This is the last piece of a robot's wrist: the face that customers bolt their tools to. It will be unscrewed and reused for years, in coolant splash.

Datum is the output face of the last reducer, a disc of 76 mm diameter that stands 8 mm above its case. It has six M5 threads on a 62 mm circle, the first at 0°. M3 heads, 3 mm high, stand on the case on an 84 mm circle.

The tool face must lie 16 mm from the datum and follow ISO 9409-1-40-4-M6: four M6 on a 40 mm circle at 45°, a 25 H7 recess, and a 6 H7 pin hole at 0° on the same circle. Tools bring their own pin. A 3.4 mm wide gauge key must find the flange's zero position at its rim, at 90°.

Load: 12 kg of tool and 33 N m of torque. We need 300 a year; diameter up to 90 mm, because a hose bracket fixed to the wrist passes less than 47 mm from the axis, beside the turning disc.

Tools will be changed often, so the M6 threads should be in steel. C45 turned from bar is strong enough and cheap; blackening keeps the fits to size.

The disc is 88 mm across. A rim reaches 3 mm back over the reducer's 76 mm output and centres the flange on it. It ends 5 mm above the case, 2 mm clear of the M3 heads.

Six M5 screws sit in 10 mm counterbores, 6 deep, so their heads stay 1 mm below the tool face. At 6 kN each, friction holds 6 × 6,000 × 0.12 × 0.031 = 134 N m, four times the torque. The counterbores leave 3 mm to the pin hole.

The M6 threads go right through the 16 mm. The recess is 6 mm deep and the pin hole 8, blind. A 3.4 mm notch in the rim, 5 mm deep from the face, takes the gauge key.

The model, in build123d:

```python
"""Tool flange."""

import math
from typing import NamedTuple
from build123d import *

SHOULDER_X, SHOULDER_Z = 190, 430
ARM_LENGTH = 608
ELBOW_RISE = 177
FOREARM_LENGTH = 690
ELBOW_Z = SHOULDER_Z + ARM_LENGTH
WRIST_X, WRIST_Z = SHOULDER_X + FOREARM_LENGTH, ELBOW_Z + ELBOW_RISE
FLANGE_DROP = 119
FLOOR = Pos(0, 0, 0)
WRIST = Pos(WRIST_X, 0, WRIST_Z)
STOCK = 3  # on cast faces that are machined
LEAD_IN = 0.5
PITCH = {3: 0.5, 4: 0.7, 5: 0.8, 6: 1, 8: 1.25, 10: 1.5, 12: 1.75}
TAP_DRILL = {3: 2.5, 4: 3.3, 5: 4.2, 6: 5, 8: 6.8, 10: 8.5, 12: 10.2}
CLEARANCE = {3: 3.4, 4: 4.5, 5: 5.5, 6: 6.6, 8: 9, 10: 11, 12: 13.5}
COUNTERBORE = {3: 6.5, 4: 8, 5: 10, 6: 11, 8: 15, 10: 18}
WAYS = {"up": ((1, 0, 0), (0, 0, 1)), "down": ((1, 0, 0), (0, 0, -1)), "near": ((1, 0, 0), (0, -1, 0)),
        "far": ((1, 0, 0), (0, 1, 0)), "front": ((0, 1, 0), (1, 0, 0)), "rear": ((0, 1, 0), (-1, 0, 0))}


def facing(way, x=0, y=0, z=0):
    return Plane((x, y, z), *WAYS[way])


def shifted(at, u=0, v=0, w=0):
    return Plane(at.from_local_coords((u, v, w)), at.x_dir, at.z_dir)


def flipped(at):
    return Plane(at.origin, at.x_dir, -at.z_dir)


def polar(r, angle):
    return r * math.cos(math.radians(angle)), r * math.sin(math.radians(angle))


def circle_of(pcd, count, start=0):
    return [polar(pcd / 2, start + 360 * k / count) for k in range(count)]


def bevelled(profile):
    """(r, z) or (r, z, chamfer) corners to a plain outline."""
    out = []
    for k, (r, z, *edge) in enumerate(profile):
        for other in (profile[k - 1], profile[(k + 1) % len(profile)]) if edge else ():
            f = edge[0] / math.dist(other[:2], (r, z))
            out.append((r + (other[0] - r) * f, z + (other[1] - z) * f))
        out += [] if edge else [(r, z)]
    return out


def turned(profile, at=Plane.XY):
    face = Face(Wire.make_polygon([(r, 0, z) for r, z in bevelled(profile)]))
    return at.location * Solid.revolve(face, 360, Axis.Z)


def outline(points):
    """A face through (u, v) or (u, v, radius) corners."""
    with BuildSketch() as sketch:
        area = sum(a[0] * b[1] - a[1] * b[0] for a, b in zip(points, [*points[1:], points[0]]))
        Polygon(*[p[:2] for p in (points if area > 0 else points[::-1])], align=None)
        for u, v, *radius in points:
            if radius and radius[0]:
                fillet(sketch.vertices().sort_by_distance((u, v, 0))[0], radius[0])
    return sketch.face()


def oblong(u0, u1, v0, v1, r=0):
    return outline([(u0, v0, r), (u1, v0, r), (u1, v1, r), (u0, v1, r)])


def prism(face, at, z0, z1):
    return at.offset(z0).location * Solid.extrude(face, (0, 0, z1 - z0))


class Flat(NamedTuple):
    """A face milled on its plane, within (u0, u1, v0, v1), clear to high above it."""
    name: str
    at: Plane
    size: tuple
    high: float = STOCK + 3
    r: float = 10

    def solids(self):
        return [prism(oblong(*self.size, self.r), self.at, 0, self.high)]


class Holes(NamedTuple):
    """Drilled, tapped, reamed or flat-bottomed holes; high: what stands above the plane is drilled too; fine: a fine pitch; way: the drill goes on to this depth."""
    name: str
    at: Plane
    points: list
    d: float
    depth: float
    kind: str = "drill"
    blind: bool = False
    high: float = 0
    fine: float = 0
    way: float = 0

    @property
    def pitch(self):
        return self.fine or PITCH[self.d]

    @property
    def drilled(self):
        """The drill's diameter, and its depth at full diameter."""
        if self.kind == "tap":
            return self.d - self.fine if self.fine else TAP_DRILL[self.d], self.way or self.depth + (2.5 * self.pitch if self.blind else 0)
        return (round(self.d - 0.2, 1), self.depth + 0.6 * self.blind) if self.kind == "ream" else (self.d, self.depth)

    def solids(self):
        (d, deep), top = self.drilled, self.high + 0.2
        profile = [(0, top), (self.d / 2, top), (self.d / 2, -self.depth)]
        if self.blind and self.kind != "flat":
            profile += [(d / 2, -self.depth), (d / 2, -deep)] * (deep > self.depth) + [(0, -deep - 0.3 * d)]
        else:
            profile.append((0, -self.depth))
        return [turned(profile, shifted(self.at, *p)) for p in self.points]


class Screws(NamedTuple):
    """ISO 4762 screws whose heads bear on the plane and draw grip mm of work down."""
    name: str
    link: Location
    at: Plane
    points: list
    m: int
    length: float
    grip: float

    def taps(self, through=0):
        depth = through or math.ceil(self.length - self.grip + 2 * PITCH[self.m])
        return Holes(self.name, self.at.offset(-self.grip), self.points, self.m, depth, "tap", not through)

    def holes(self, at=None, high=0):
        return Holes(self.name, at or self.at, self.points, CLEARANCE[self.m], self.grip + 0.5, high=high)

    def holes_from_joint(self, at=None):
        """The same holes, drilled from the joint face."""
        return Holes(self.name, flipped((at or self.at).offset(-self.grip)), [(u, -v) for u, v in self.points], CLEARANCE[self.m], self.grip + 0.5)

    def counterbores(self, deep, at=None, d=0):
        return Holes(self.name + " head", (at or self.at).offset(deep), self.points, d or COUNTERBORE[self.m], deep, "flat", True)

    def places(self):
        return [self.link * shifted(self.at, *p).location for p in self.points]


def machine(cuts):
    """Takes the features off the part that is being built."""
    for cut in cuts:
        add(cut.solids(), mode=Mode.SUBTRACT)


class Reducer(NamedTuple):
    """Along +Z toward the output; the flange lies between 0 and flange."""
    od: float
    flange: float
    pcd: float
    count: int
    m: int
    pilot: float
    back: float
    out_d: float
    out_z: float
    out_pcd: float
    out_count: int
    out_m: int
    input_d: float
    out_start: float = 0

    @property
    def bolts(self):
        return circle_of(self.pcd, self.count, 180 / self.count)

    @property
    def out_bolts(self):
        return circle_of(self.out_pcd, self.out_count, self.out_start)


J2_GEAR = Reducer(183, 20, 166, 16, 8, 150, 36, 128, 34, 106, 9, 10, 36, 30)
J6_GEAR = Reducer(90, 12, 84, 12, 3, 70, 21, 76, 20, 62, 6, 5, 14)
EAR_NEAR = -42
J2_SEAT = facing("near", SHOULDER_X, EAR_NEAR, SHOULDER_Z)
HUB_FACE = -126
HUB_POCKET = 18
HUB_WEB = 10
HUB_FLOOR = HUB_FACE + HUB_POCKET
J2_FACE = J2_SEAT.offset(J2_GEAR.out_z)
HUB_PLATE_THICK = J2_FACE.origin.Y - HUB_FLOOR - HUB_WEB
WRIST_LOW = -83
J6_SEAT = facing("down", z=WRIST_LOW)
C = LEAD_IN
RING_DEPTH = 1.5
RING_WIDTH = 2.7


def ring_groove(pilot, z):
    """For an O-ring that seals in a bore of the pilot's size: squeezed by a quarter, the groove filled to 78 %."""
    root, half = pilot / 2 - RING_DEPTH, RING_WIDTH / 2
    return turned([(root, z - half), (pilot / 2 + 1, z - half), (pilot / 2 + 1, z + half), (root, z + half)])


HUB_PLATE_SCREWS = Screws("J2 adapter screw", FLOOR, J2_FACE.offset(11), J2_GEAR.out_bolts, J2_GEAR.out_m, 25, 11)
_face, _heads = facing("up", z=HUB_PLATE_THICK), facing("up", z=HUB_PLATE_SCREWS.grip)
J6_FACE = J6_SEAT.offset(J6_GEAR.out_z)
FLANGE_D, FLANGE_THICK = 88, FLANGE_DROP + J6_FACE.origin.Z
ISO_PCD, ISO_RECESS, ISO_DOWEL = 40, 25, 6  # ISO 9409-1-40-4-M6: recess and pin hole are H7, and the tool brings its own pin
ISO_BOLTS, ISO_PIN = circle_of(ISO_PCD, 4, 45), [(ISO_PCD / 2, 0)]
J6_OUTPUT_SCREWS = Screws("Flange screw", WRIST, J6_FACE.offset(10), J6_GEAR.out_bolts, 5, 16, 10)
FLANGE = [(0, 0), (J6_GEAR.out_d / 2, 0), (J6_GEAR.out_d / 2, -3, C), (FLANGE_D / 2, -3, 1), (FLANGE_D / 2, FLANGE_THICK, 1), (ISO_RECESS / 2, FLANGE_THICK, C), (ISO_RECESS / 2, FLANGE_THICK - 6), (0, FLANGE_THICK - 6)]
_face = facing("up", z=FLANGE_THICK)
FLANGE_CUTS = [J6_OUTPUT_SCREWS.counterbores(FLANGE_THICK - 10, facing("up", z=10)), J6_OUTPUT_SCREWS.holes(facing("up", z=10)), Holes("Tool screw", _face, ISO_BOLTS, 6, FLANGE_THICK + 0.5, "tap"),
               Holes("Dowel", _face, ISO_PIN, ISO_DOWEL, 8, "ream", True), Flat("Zero mark", _face.offset(-5), (-1.7, 1.7, 41, 50), 6, 1.65)]
ADAPTER_THICK = 13
_face = facing("up", z=ADAPTER_THICK)
profile = FLANGE
cuts = FLANGE_CUTS
groove = None

with BuildPart() as part:
    with BuildSketch(Plane.XZ):
        add(outline(bevelled(profile)))
    revolve(axis=Axis.Z)
    if groove:
        add(ring_groove(*groove), mode=Mode.SUBTRACT)
    machine(cuts)

result = part.part
```
